We need the rear half of a toy robot's closed left hand, 150,000 a year. It is joined for good to a front half at the plane through the arm's axis.

Datum: the elbow's centre, x outward, z up. The hand's wrist runs up inside a cuff whose bore is 20.4 mm at z = -27, widening slightly downward. The cuff's lower edge is level at z = -36.5 from the inner side to x = -4, then slopes through (6, -44.5) to (13.5, -58.5). The hand shows below that edge.

Inside the forearm, a round post of 7.0 mm, slightly thicker at its root, crosses the wrist's rear wall at (0, -24). It is the only thing that keeps the hand on, together with a 4.8 mm post through the front half. A child may pull the hand with 90 N.

The front half has a 2.4 x 3 mm dowel at (-2, -57). The hand may reach down to z = -75 and 15 mm back from the seam.

A closed hand needs no moving fingers, so this is a hollow ABS half shell with walls of about 1.1 mm, moulded with its seam as the parting. It is bonded with solvent, which leaves no screw to see.

The block is 12.3 mm deep, and its facets draw off the cavity. A 0.5 mm step, 5.8 mm from the seam, marks the outer finger, and a low round boss makes the back of the thumb. The block's side wall runs from 0.8 mm just behind this step, on the outer side, to 1.7 mm just before it, at the bottom; ABS still fills the thin stretch, which is short. The top follows the cuff's sloping edge just below it.

The wrist is half a tube of 20.3 mm that runs up to z = -18. A 7.5 mm hole in it takes the forearm's post. At 90 N the two posts bear on 1.1 x (7.0 + 4.8) = 13 mm² of wall, which is 7 MPa, and 2.2 mm of wall remains above this hole.

A 4.4 mm post with a 2.5 mm socket takes the dowel. The halves could still turn about it, so the cuff is slid onto the wrist before the solvent sets and keeps them in line there.

This post is 4.6 mm thick where it meets the 1.1 mm back of the hand. Were it solid behind its 3.4 mm deep socket, the back would show a sink mark, so the socket runs on as a hole to 11 mm from the seam, where it is 2.3 mm wide. The post then meets the back with a wall of 1.2 mm, which can still leave a faint ring, and 1.3 mm of the back remains behind the hole.

The part in FreeCAD (millimetres):

```python
"""Left fist rear."""

import math
import FreeCAD as App
import Part
from FreeCAD import Vector

THIN = 1.1  # limbs, trim and pack
LINE_DEEP = 0.2
SCREW = (2.3, 8, 4.4, 1.9)
WELL_WALL = 1.0
DOWEL_D, DOWEL_L = 2.4, 3
FOREARM_SCREWS = [(0, -10), (0, -24)]
WRIST_D, WRIST_Z = 20.3, (-55.5, -18)
FIST = [(-13, -36.8, 2), (-3.6, -36.8, 9), (6, -45, 12), (11.3, -56.5, 2), (5, -67.5, 2), (-8, -68, 2), (-15, -57.5, 2)]
FIST_DEPTH, KNUCKLE, FINGER = 12.3, 3.6, 5.8
THUMB_AT, THUMB_D, THUMB_DEPTH = (-13.5, -47.5), 11, (11, 4)  # front, rear
FIST_PIN = (-2, -57)


def outline(*corners):
    """A flat face through corners (u, v) or (u, v, radius)."""
    points = [Vector(c[0], c[1], 0) for c in corners]
    count = len(points)
    rounds = []
    for i, corner in enumerate(corners):
        at = points[i]
        radius = corner[2] if len(corner) > 2 else 0
        before = (points[i - 1] - at).normalize()
        after = (points[(i + 1) % count] - at).normalize()
        half = before.getAngle(after) / 2
        reach = radius / math.tan(half)
        middle = at + (before + after).normalize() * (radius / math.sin(half) - radius)
        rounds.append((radius, at + before * reach, middle, at + after * reach))
    edges = []
    for i, (radius, start, middle, end) in enumerate(rounds):
        if radius:
            edges.append(Part.Arc(start, middle, end).toShape())
        edges.append(Part.LineSegment(end, rounds[(i + 1) % count][1]).toShape())
    return Part.Face(Part.Wire(edges))


def turned(at, profile):
    """A profile of (radius, depth) or (radius, depth, corner radius), revolved about the line along y through at (x, z)."""
    solid = outline(*profile).revolve(Vector(0, 0, 0), Vector(0, 1, 0), 360)
    return solid.translated(Vector(at[0], 0, at[1]))


def pin(at, d, root, tip, draft):
    """A drafted pin, or the hole that it leaves: d at its tip."""
    wide = d / 2 + abs(tip - root) * math.tan(math.radians(draft))
    return turned(at, [(0, root), (wide, root), (d / 2, tip), (0, tip)])


def bore(at, d, floor, lead=0.3):
    """A hole with a lead-in chamfer at its mouth."""
    return turned(at, [(0, -lead), (d / 2 + lead, -lead), (d / 2 + lead, 0), (d / 2, lead), (d / 2, floor), (0, floor)])


def fist_body(wall=0.0):
    """The faceted block of the hand with its thumb and its wrist."""
    wire = outline(*FIST).OuterWire.rotated(Vector(0, 0, 0), Vector(1, 0, 0), 90)
    middle, span = wire.BoundBox.Center, wire.BoundBox.XLength / 2

    def ring(inset, y):
        return wire.scaled(1 - inset / span, middle).translated(Vector(0, y, 0))

    start = -1 if wall else 0
    r, depth = THUMB_D / 2 - wall, THUMB_DEPTH[1] - wall
    fingers = [ring(0.1, FINGER - LINE_DEEP), ring(0.6, FINGER)] if not wall else []  # the outer finger stands back
    rings = [
        ring(wall, start),
        *fingers,
        ring(wall + 0.65, FIST_DEPTH - KNUCKLE - 0.4 * wall),
        ring(KNUCKLE + 0.4 * wall, FIST_DEPTH - wall),
    ]
    block = Part.makeLoft(rings, True, True)
    thumb = turned(THUMB_AT, [(0, start), (r, start), (r - 0.2, depth, 3.5 - wall), (0, depth)])

    wrist = Part.makeCylinder(WRIST_D / 2 - wall, WRIST_Z[1] + wall - WRIST_Z[0], Vector(0, 0, WRIST_Z[0]))
    wrist = wrist.rotated(Vector(0, 0, 0), Vector(0, 0, 1), -90)
    wrist = wrist.common(Part.makeBox(40, 40, 50, Vector(-20, start, -60)))
    return block.fuse(thumb).fuse(wrist).removeSplitter()


fist = fist_body().cut(fist_body(THIN))
fist = fist.cut(pin(FOREARM_SCREWS[1], SCREW[2] + 2 * WELL_WALL + 1.1, 12, 0, 0))  # the forearm's boss pins the wrist

# a post up to the seam, with the socket for a dowel
root = FIST_DEPTH - 1
fist = fist.fuse(pin(FIST_PIN, DOWEL_D + 2, root, 0, 0.6)).removeSplitter()
fist = fist.cut(bore(FIST_PIN, DOWEL_D + 0.1, DOWEL_L + 0.4))
fist = fist.cut(pin(FIST_PIN, DOWEL_D - 0.1, DOWEL_L, root - 0.3, 0.3))  # cores the post's root, which would sink the wall behind it

result = fist
Part.show(result)
```
